The back of an outdoor electrical cabinet (IP55) carries an air conditioner, a service cover, the main switch and the cable entries. Seen from the front, x runs to the right from the middle, and z up from the wall's lower edge.

- The wall fills 1,266 × 448 mm. It is welded to 2 mm aluminium sheets at both sides and above; its lower edge meets a steel base pan, and is sealed to it with polyurethane.
- Air conditioner: body 460 × 320 mm, centre (−320, 254), 15.5 kg. It goes in from outside, on six M5 screws at ±245 across and 0, ±150 up.
- Service cover: centre (300, 254), ten M5 screws at (±255; 0, ±150) and (±85, ±168). Hands need at least 450 × 300 mm clear.
- Main switch: 22 mm neck at (−16, 354).
- Two M20 cable glands at (−40, 44) and (380, 44).

Screws must be removable from outside alone. Make 100 a year.

The units on this wall need accurately placed holes, so it is one flat laser-cut sheet, 1,266 × 448 mm. I use 2 mm 5052 aluminium to weld to its neighbours and be coated with them.

The air conditioner's opening is 464 × 324 mm, 2 mm clear all round. The service opening is 480 × 320 mm with 10 mm corners. That gives more than the hands need and leaves the cover's nearest screws 8 mm outside the edge, with a land for a gasket. Between the two openings 148 mm of sheet remains, which also takes the main switch.

A 2 mm sheet holds only two and a half turns of an M5 thread, and nobody can hold a nut inside. All sixteen screw places are therefore 6.4 mm holes for clinch nuts.

The switch has a 22.5 mm hole and the glands 20.5 mm. The glands sit lower than both openings.

CAD program (CadQuery, mm):

```python
"""Rear wall, drawn flat with its outer face at z = 0. Heights run along y, and the wall's lower edge lies at y = 236."""

import cadquery as cq

SKIN = 2  # thickness of the sheet
HALF = 635
CREASE_Z = 236
WALL_SEAM_Z = 684
COOLER_AT, COOLER, COOLER_SCREWS = (-320, 490), (460, 320, 130), (490, 300)
COVER_AT = (300, 490)
COVER = (480, 320)
COVER_SCREWS = (510, 300)
COVER_ROWS = (170, 336)
GLANDS_X = (-40, 380)
GLAND_Z = 280
STOP_HOLE = 22.5
MAIN_SWITCH_AT = (-16, 590)
BOTH = (1, -1)

INSIDE = HALF - SKIN


def round_about(centre, size):
    """Six screw places round an opening."""
    return [(centre[0] + side * size[0] / 2, centre[1] + k * size[1] / 2) for side in BOTH for k in (-1, 0, 1)]


def cover_screws(centre):
    """Ten: the long sides have two more each."""
    return round_about(centre, COVER_SCREWS) + [(centre[0] + a * COVER_ROWS[0] / 2, centre[1] + b * COVER_ROWS[1] / 2) for a in BOTH for b in BOTH]


def opening(centre, width, height, radius):
    """A round-cornered block, to be cut from the sheet."""
    return cq.Workplane("XY").center(*centre).rect(width, height).extrude(SKIN).edges("|Z").fillet(radius)


result = (
    cq.Workplane("XY")
    .moveTo(0, (CREASE_Z + WALL_SEAM_Z) / 2)
    .rect(2 * INSIDE, WALL_SEAM_Z - CREASE_Z)
    .extrude(SKIN)
    .cut(opening(COOLER_AT, COOLER[0] + 4, COOLER[1] + 4, 3))
    .cut(opening(COVER_AT, *COVER, 10))
    .faces(">Z")
    .workplane(origin=(0, 0, SKIN))
    .pushPoints(round_about(COOLER_AT, COOLER_SCREWS) + cover_screws(COVER_AT))
    .hole(6.4)  # M5 clinch nuts
    .pushPoints([(x, GLAND_Z) for x in GLANDS_X])
    .hole(20.5)
    .pushPoints([MAIN_SWITCH_AT])
    .hole(STOP_HOLE)
)
```
